- Holds five trim potentiometers behind a rack unit's front panel, stiffens the 1.5 mm bottom plate (275 mm deep) and props the cover's front.
- Datum, mm: case centreline x = 0, panel's back y = 0, bottom plate's top z = 0.
- Potentiometers: axes at x = -91, -59.5, -28, 3.5 and 35, z = 39.5; seats at y = 24, shafts forward. Body Ø28, bush Ø9.53, anti-turn peg 3.2 wide, 13.5 towards +x.
- Bottom plate: seven M3 clearance holes at y = 34, x = -180 to 180, pitch 60.
- Cover: underside z = 79, Ø4 perforations at 6.4 pitch.
- Wiring behind: potentiometer loom at z = 16.5, tied 15.75 towards +x of each axis; switch loom on M3 saddles at x = -101 and -70, z = 63.5.
- Room: x ±200, y 18 to 49; beyond y = 45, below z = 10.5.
- Screwdriver push: allow 20 N.
- Indoors, 15 to 40 °C.
- Maximum 0.2 kg; 100 yearly, no dedicated tooling.

One folded angle can do all three jobs. It is laser cut from 2 mm aluminium 5052-H32 with a single straight bend, so it needs no special tool. Its 49 cm³ weigh 0.13 kg; steel would weigh 0.38 kg, over the limit.

The 396 mm long angle, with an 18 mm rib and 26 mm foot, has a second moment of about 2,300 mm⁴. The bottom plate alone has 275 × 1.5³ / 12 = 77 mm⁴.

The web rises to 54 mm, just above the potentiometer bodies. Holes of 9.8 mm locate the bushes, and 3.6 mm holes catch the pegs, so the bodies cannot turn with the screwdriver. A 20 N push at 39.5 mm, taken by only one 31.5 mm pitch of the foot less a 4.2 mm nut hole, gives 790 / (27.3 × 2² / 6) = 43 MPa, well below yield.

Two posts reach the cover. At 20 mm wide they cannot drop into a perforation. The left post and a 14 mm ear carry the saddles, and paired 3.2 mm holes take the ties. Holes of 4.2 mm in the foot take clinch nuts for the screws from below.

The model, in build123d:

```python
"""Preset bracket, for the five potentiometers.

The origin is on the web's front face at the height of their axes, the brief's y = 22 and z = 39.5; here y points down and z to the rear.
MID_Z and the two loom heights count from the front panel's lower edge, 4.5 below the brief's z = 0.
"""

from build123d import *

M3_CLINCH = 4.2
PANEL_H = 88
PANEL_R = 1
MID_Z = PANEL_H / 2
PORT_PITCH = 31.5
PORT_XS = [-91 + k * PORT_PITCH for k in range(5)]
WALL_H = 79
SHEET = 1.5
LEDGE = 15
PRESET_Y = 24
PEG_X = 13.5
BUSH_HOLE, PEG_HOLE = 9.8, 3.6
BRACKET_T, BRACKET_FOOT, BRACKET_ROW, BRACKET_PITCH, BRACKET_SCREWS = 2, 26, 12, 60, 7
BRACKET_RIB, BRACKET_WEB, POST_W, POST_PITCH = (396, 18), (216, 54), 20, 140
BRACKET_Y = PRESET_Y - BRACKET_T
BRACKET_HOLES = [((k - BRACKET_SCREWS // 2) * BRACKET_PITCH, BRACKET_Y + BRACKET_ROW) for k in range(BRACKET_SCREWS)]
TIE_PITCH, TIE_HOLE, PRESET_LOOM_Z, SWITCH_LOOM_Z = 7, 3.2, 21, 68
EAR = 14, 72
EAR_X = (EAR[0] - BRACKET_WEB[0]) / 2
SWITCH_TIES = [(x, SWITCH_LOOM_Z) for x in (EAR_X, -POST_PITCH / 2)]
PRESET_TIES = [(x + PORT_PITCH / 2, PRESET_LOOM_Z) for x in PORT_XS]
UNDER = (Align.CENTER, Align.CENTER, Align.MAX)


def channel(plane, width, length, ledge=LEDGE, t=SHEET):
    """A web on z = 0 with a ledge folded up along each edge, at an inside radius of one thickness."""
    with BuildPart() as p:
        with BuildSketch(plane):
            with Locations((0, ledge)):
                RectangleRounded(width, 2 * ledge, 2 * t)
                RectangleRounded(width - 2 * t, 2 * (ledge - t), t, mode=Mode.SUBTRACT)
                Rectangle(width, ledge, align=(Align.CENTER, Align.MIN), mode=Mode.SUBTRACT)
        extrude(amount=length / 2, both=True)
    return p.part


with BuildPart() as p:
    with Locations((0, -WALL_H / 2)):
        add(channel(Plane.YZ, 2 * WALL_H, BRACKET_RIB[0], BRACKET_FOOT, BRACKET_T))
    with BuildSketch():
        with Locations((0, WALL_H / 2)):
            Rectangle(*BRACKET_RIB, align=UNDER[1:])
            Rectangle(*BRACKET_WEB, align=UNDER[1:])
            with GridLocations(POST_PITCH, 0, 2, 1):
                RectangleRounded(POST_W, WALL_H, PANEL_R, align=UNDER[1:])
            with Locations((EAR_X, 0)):
                RectangleRounded(*EAR, PANEL_R, align=UNDER[1:])
        with Locations([(x, 0) for x in PORT_XS]):
            Circle(BUSH_HOLE / 2, mode=Mode.SUBTRACT)
            with Locations((PEG_X, 0)):  # takes the peg that keeps the preset from turning
                Circle(PEG_HOLE / 2, mode=Mode.SUBTRACT)
        with Locations([(x, MID_Z - z) for x, z in PRESET_TIES]), GridLocations(0, TIE_PITCH, 1, 2):
            Circle(TIE_HOLE / 2, mode=Mode.SUBTRACT)
        with Locations([(x, MID_Z - z) for x, z in SWITCH_TIES]):
            Circle(M3_CLINCH / 2, mode=Mode.SUBTRACT)
    extrude(amount=BRACKET_FOOT, mode=Mode.INTERSECT)
    with BuildSketch(Plane.XZ), Locations([(x, BRACKET_ROW) for x, _ in BRACKET_HOLES]):
        Circle(M3_CLINCH / 2)
    extrude(amount=-WALL_H, mode=Mode.SUBTRACT)

result = p.part
```
